Three keys on a heat press's panel must pass a finger's push to three small switches on a circuit board below. Heights are from the board's face: the switches end at 5.3 mm, a steel wall runs from 8.8 to 10 mm, and a plastic panel on it reaches 13 mm. Wall and panel have 9 mm holes over the switches, which stand in a row at 16 mm pitch. The display's opening begins 19 mm to one side of that row. The keys should be easy to find by touch, return by themselves and keep lint out. 2,000 sets are needed a year.

Silicone can be key, spring and dust cover at once, so I mould all three keys in one piece. It is a hood, 15 x 50 mm, with 1.5 mm walls, open underneath and standing on the board. At 8.8 mm high it fills the space under the steel wall and is held there without fasteners. Half its width is 7.5 mm, well clear of the display.

Each key is 8 mm across, which leaves 0.5 mm all round in the 9 mm holes, and stands 1.5 mm above the panel so that a finger finds it. Its top edge is rounded to 1 mm. Under each key a 4 mm post reaches down to 5.6 mm, which leaves 0.3 mm free above the switch. The hood's roof bends round the post when pressed and lifts the key back. The gap is there because the steel wall keeps the roof from rising. Without it, a post moulded 0.2 mm too long would lean on a switch that clicks after about 0.25 mm, and could hold it on. With it, a key clicks after about 0.55 mm, well before it is flush with the panel.

The piece is pressed in a simple two-part mould, and soft silicone comes off the core without draft.

CAD program (FreeCAD, mm):

```python
"""Keypad. Stands on the board (z = 0), over its three tact switches; only the keys show."""

import FreeCAD as App
import Part
from FreeCAD import Vector

SHEET = 1.2
PANEL_T = 3
KEY_D, KEY_PITCH, KEY_PROUD, KEYPAD, KEYPAD_WALL = 8, 16, 1.5, (15, 50), 1.5
STANDOFF = 10
TACT_H = 5.3
TACT_GAP = 0.3  # free between post and switch, so that a long post can't hold the switch on


def rounded_box(length, width, height, radius):
    box = Part.makeBox(length, width, height, Vector(-length / 2, -width / 2, 0))
    return box.makeFillet(radius, [e for e in box.Edges if e.BoundBox.ZLength > height / 2])


height = STANDOFF - SHEET
keypad = rounded_box(*KEYPAD, height, 3).cut(
    rounded_box(
        KEYPAD[0] - 2 * KEYPAD_WALL,
        KEYPAD[1] - 2 * KEYPAD_WALL,
        height - KEYPAD_WALL,
        3 - KEYPAD_WALL,
    )
)
plungers = []
keys = []
for k in (-1, 0, 1):
    y = k * KEY_PITCH
    plungers.append(
        Part.makeCylinder(2, height - TACT_H - TACT_GAP, Vector(0, y, TACT_H + TACT_GAP))
    )
    key = Part.makeCylinder(KEY_D / 2, SHEET + PANEL_T + KEY_PROUD, Vector(0, y, height))
    top_edge = max(key.Edges, key=lambda e: e.CenterOfMass.z)
    keys.append(key.makeFillet(1, [top_edge]))

result = keypad.multiFuse(plungers).multiFuse(keys).removeSplitter()
Part.show(result)
```
